- Body of a router's knife head, 300 a year, under 0.4 kg. Datum: tool axis and top face; depths count down.
- The router clamps a 43 mm neck, depth 67 to 87.
- Top: 40 mm square motor flange, 9 thick, held by two flush M3 from the back (x ±8, depth 5.7). Sensor board at depth 22, M3 at (15.5, −9) and (15.5, 0).
- Tool axis: 18 mm bush, depth 22–29; 23 mm bush seated at 76; 22 mm shaft collars between; M30 x 1 retainer from 79.
- Stroke motor: NEMA 17, tapped face at x = 30, axis 44.5 deep. Behind it a 25 mm ring, 11 in, and a 21 mm bearing to 17.8. Past that a 16 mm cam follower turns 1.5 mm off the axis; its pin ends at x = 3.95.
- Electronics box at x = 25, above depth 19.5: M3 at y ±18, depth 5.5, and y ±16.5, depth 13; 8.5 mm lead hole at y 9, depth 13.
- Front: grease access at x = 0, depth 44.5; cover screws M3, 35 x 27 about x = 2.5, same depth.
- Loads: 200 N axial, 0.36 N m; 100 N along +X on the box's cable socket, 53 above the top face.

The bores decide how this is made. Both bushes and the retainer must share the tool axis, so neck, thread and bush seats are turned in one chucking after the block is milled from six sides. At 300 a year, bar stock avoids casting tools. 7075 keeps the mass down, and anodising protects a neck that is often clamped.

The block is 55 x 50 x 67 mm. Its upper 19.5 mm is set back 5 mm, which gives the box a ledge. The stroke motor's threads face the block, so its screws come from the far side, through 6 mm bores that stop 4 mm short of the motor. These bores pass the 23 mm chamber with 1 mm of wall.

The chamber clears the 22 mm collars by 0.5 mm all round. A 22 x 23 mm window on the front opens on the shaft, inside a 2 mm deep recess for the cover. The top pocket is 40 mm square and 22 deep, for flange, coupling and sensor.

The model, in CadQuery:

```python
"""Housing. Block with neck. Origin: the tool axis on the top face."""

import cadquery as cq

M3 = 3
M3_CLEAR, M3_BORE, M3_SINK = 3.4, 6, 6.8
LEAD_IN = 0.3
SLIP = 0.02  # pilots
CAM_DROP = 44.5  # cam axis under the top of the block
BOLT_SQUARE = 31
PILOT_H = 2
BLOCK, BLOCK_H, MOTOR_FACE, LEDGE = 50, 67, 30, 19.5
HALF = BLOCK / 2
TOP_CHAMFER, LEFT_CHAMFER, RIGHT_CHAMFER, FOOT_CHAMFER = 2, 2, 3, 1
NECK_D, NECK_H, NECK_CHAMFER = 43, 20, 1  # Euro neck, 43 mm
NECK_END = BLOCK_H + NECK_H
POCKET, POCKET_R, POCKET_DEPTH = 40, 5.5, 22
CHAMBER_D, CHAMBER_ROOF, BUSH_STEP = 23, 29, 76
THREAD_D = 30
THREAD_L = 8
RELIEF_D = 30.4
WINDOW_W, WINDOW_H, WINDOW_DEPTH = 22, 23, 28
CAM_WAY_D, CAM_WAY_END, MOTOR_WALL = 19.4, 3, 4
RECESS_W, RECESS_H, RECESS_R, RECESS_DEPTH = 43, 35, 4, 2
COVER_X = (MOTOR_FACE - HALF) / 2
COVER_SCREWS = (35, 27)
TAP_DEPTH = 6.5  # M3 threads; the sensor's are blind, the cover's run into the motor screws' bores and the box's into the pocket
FLANGE_SCREWS = [(-8, 5.7), (8, 5.7)]  # x and depth, in the back
BOX_SCREWS = [(side * y, depth) for side in (-1, 1) for y, depth in ((18, 5.5), (16.5, 13))]  # the upper two stand wider, clear of the motor flange
SIDE_WALL = HALF - POCKET / 2
LEAD_HOLE = 8.5
LEAD_Y = 9
LEAD_DEPTH = 13
GUIDE_D = 18
SUPPORT = (12, 21, 7, 14.7)  # 3801; its two rows take the follower's load and its tilt
ABUTMENT_L = 0.8
SET_GAP = 0.5  # between the stroke motor's pilot and the hub on its shaft
HUB_L = 4.5
DISC_T = 2.8
DISC_FLOAT = 0.2
HUB_DEPTH = PILOT_H + SET_GAP + HUB_L
CAM_DEPTH = HUB_DEPTH + DISC_T + DISC_FLOAT
SUPPORT_DEPTH = CAM_DEPTH + ABUTMENT_L + SUPPORT[2]
RING_D = 25
RING_DEPTH = 11
SENSOR_SCREWS = [(15.5, -9), (15.5, 0)]


def turned(points):
    """Revolves an outline of (radius, z) about Z."""
    return cq.Workplane("XZ").polyline(points).close().revolve(360, (0, 0), (0, 1))


def bore(body, face, spots, d, depth, mouth=0.0):
    """Holes that go into the face whose outward normal is the workplane's Z; mouth is a 45 degree chamfer."""
    holes = body.copyWorkplane(face).pushPoints(spots)
    if mouth:
        return holes.cskHole(d, d + 2 * mouth, 90, depth)
    return holes.hole(d, depth)


def square(w, h, x=0.0, y=0.0):
    return [(x + i * w / 2, y + j * h / 2) for i in (-1, 1) for j in (-1, 1)]


BOLTS = square(BOLT_SQUARE, BOLT_SQUARE)
BLOCK_OUTLINE = [(x, side * y) for side in (-1, 1) for x, y in [(-HALF, HALF - LEFT_CHAMFER), (LEFT_CHAMFER - HALF, HALF), (MOTOR_FACE - RIGHT_CHAMFER, HALF), (MOTOR_FACE, HALF - RIGHT_CHAMFER)][::-side]]

top = cq.Workplane("XY")
front = cq.Workplane(cq.Plane((0, -HALF, -CAM_DROP), (1, 0, 0), (0, -1, 0)))
left = cq.Workplane(cq.Plane((-HALF, 0, -CAM_DROP), (0, -1, 0), (-1, 0, 0)))
motor_face = cq.Workplane(cq.Plane((MOTOR_FACE, 0, -CAM_DROP), (0, 1, 0), (1, 0, 0)))
box_face = cq.Workplane(cq.Plane((HALF, 0, 0), (0, 1, 0), (1, 0, 0)))
back = cq.Workplane(cq.Plane((0, HALF, 0), (1, 0, 0), (0, 1, 0)))

head = (
    cq.Workplane("XY", origin=(0, 0, -LEDGE))
    .box(BLOCK, BLOCK, LEDGE, centered=(True, True, False))
    .faces(">Z").edges().chamfer(TOP_CHAMFER)
    .union(
        cq.Workplane("XY", origin=(COVER_X, 0, -BLOCK_H))
        .box(HALF + MOTOR_FACE, BLOCK, BLOCK_H - LEDGE, centered=(True, True, False))
    )
)

neck = (NECK_D - SLIP) / 2
housing = (
    cq.Workplane("XY")
    .polyline(BLOCK_OUTLINE).close()
    .extrude(-BLOCK_H)
    .faces("<Z").edges().chamfer(FOOT_CHAMFER)
    .intersect(head)
    .union(turned([(0, -BLOCK_H), (0, -NECK_END), (neck - NECK_CHAMFER, -NECK_END), (neck, NECK_CHAMFER - NECK_END), (neck, -BLOCK_H)]))
)

# Pocket for the motor flange, the coupling and the sensor
pocket = cq.Workplane("XY").rect(POCKET, POCKET).extrude(-POCKET_DEPTH).edges("|Z").fillet(POCKET_R)
rim = cq.selectors.BoxSelector((-POCKET / 2 - 1, -POCKET / 2 - 1, -1), (POCKET / 2 + 1, POCKET / 2 + 1, 1))
housing = housing.cut(pocket).faces(">Z").edges(rim).chamfer(LEAD_IN)
housing = bore(housing, top.workplane(offset=-POCKET_DEPTH), SENSOR_SCREWS, M3, TAP_DEPTH)

# Retainer thread, cam chamber and both bush seats on one axis
thread, chamber, guide = THREAD_D / 2, CHAMBER_D / 2, GUIDE_D / 2
housing = housing.cut(turned([
    (0, -NECK_END), (thread, -NECK_END), (thread, THREAD_L - NECK_END), (RELIEF_D / 2, THREAD_L - NECK_END), (RELIEF_D / 2, -BUSH_STEP),
    (chamber + LEAD_IN, -BUSH_STEP), (chamber, LEAD_IN - BUSH_STEP), (chamber, -CHAMBER_ROOF), (guide + LEAD_IN, -CHAMBER_ROOF),
    (guide, LEAD_IN - CHAMBER_ROOF), (guide, -POCKET_DEPTH), (0, -POCKET_DEPTH),
]))

# Cover recess and the greasing window behind it
recess = front.center(COVER_X, 0).rect(RECESS_W, RECESS_H).extrude(-RECESS_DEPTH).edges("|Y").fillet(RECESS_R)
window = front.rect(WINDOW_W, WINDOW_H).extrude(-WINDOW_DEPTH).edges("|Y").fillet(POCKET_R)
housing = housing.cut(recess).cut(window)
housing = bore(housing, front.workplane(offset=-RECESS_DEPTH), square(*COVER_SCREWS, COVER_X), M3, TAP_DEPTH)

# Stroke motor: H7 seats of the pilot ring and the support bearing; NEMA 17 screws, driven from the far side
housing = bore(housing, motor_face, [(0, 0)], RING_D, RING_DEPTH, LEAD_IN)
housing = bore(housing, motor_face.workplane(offset=-RING_DEPTH), [(0, 0)], SUPPORT[1], SUPPORT_DEPTH - RING_DEPTH, LEAD_IN)
housing = bore(housing, motor_face, [(0, 0)], CAM_WAY_D, MOTOR_FACE - CAM_WAY_END)
housing = bore(housing, motor_face, BOLTS, M3_CLEAR, MOTOR_WALL)
housing = bore(housing, left, BOLTS, M3_BORE, HALF + MOTOR_FACE - MOTOR_WALL, LEAD_IN)

# Two flush screws in the back hold the steering motor's flange
housing = bore(housing, back, FLANGE_SCREWS, M3_CLEAR, SIDE_WALL, (M3_SINK - M3_CLEAR) / 2)

# Behind the box: its screws and the sensor leads
housing = bore(housing, box_face, [(y, -depth) for y, depth in BOX_SCREWS], M3, TAP_DEPTH)
housing = bore(housing, box_face, [(LEAD_Y, -LEAD_DEPTH)], LEAD_HOLE, SIDE_WALL, LEAD_IN)

result = housing
```
